Plug-in contacts join a circuit breaker's copper terminals to fixed bars. In each contact, 24 of these parts bridge the gap, 12 above and 12 below. Datum: the mid-plane of the contact's frame, and the copper's surface.

- Bar and terminal are 20 mm thick and in line. The bar starts 1 mm behind the datum; the terminal's tip, chamfered 1.5 mm, stops 6 mm in front.
- The frame is 2 mm sheet with slots 2.8 mm wide at 5 mm pitch. Their floors are 1.5 mm off the copper. It must keep each part in place with the terminal withdrawn.
- A leaf spring presses towards the copper, 14.5 to 17.5 mm either side of the datum and 13 mm above the surface. It must not creep lengthwise.
- Room: 25 mm to front and rear.
- A contact carries 2,000 A continuously and 50 kA for 1 s.
- 432,000 a year.

At 432,000 a year the blade has to drop finished from a press, so it is a flat piece of one thickness. It is stamped from 2.5 mm copper, tumbled and silver-plated, because silver keeps the contact resistance low.

Each blade carries 2,000 / 24 = 83 A. Its smallest section, at mid-length, is 2.5 x 10.8 mm: 3.1 A/mm². At 50 kA that becomes 77 A/mm², which heats it by about 34 K in 1 s (ρJ²t/c).

It touches the copper only on two feet, 14 to 18 mm from the middle. The spring's ends press straight above them. Beyond the feet the edge rises 3 mm, so the entering terminal lifts the blade instead of striking its end.

A notch 2.6 mm wide straddles the 2 mm frame. It stops the blade from sliding out with the terminal and leaves it 0.7 mm to drop. Small ears on the outer edge, 1 mm high, keep the spring from creeping.

Both ends are alike, so the blade cannot be fitted back to front.

CAD program (OpenSCAD, mm):

```openscad
// Cluster blade.

$fn = 96;

BLADE_T = 2.5;
BLADE_L = 46;
BLADE_H = 13;

half = [
    [1.3, 2.2], [1.3, 0.6], [11, 0.6], [14, 0], [18, 0],
    [BLADE_L / 2, 3], [BLADE_L / 2, BLADE_H + 1], [19, BLADE_H + 1], [18, BLADE_H]
];

module cluster_blade() {
    rotate([90, 0, 90])
        linear_extrude(height = BLADE_T, center = true)
            polygon(concat(half, [for (i = [len(half) - 1 : -1 : 0]) [-half[i][0], half[i][1]]]));
}

cluster_blade();
```
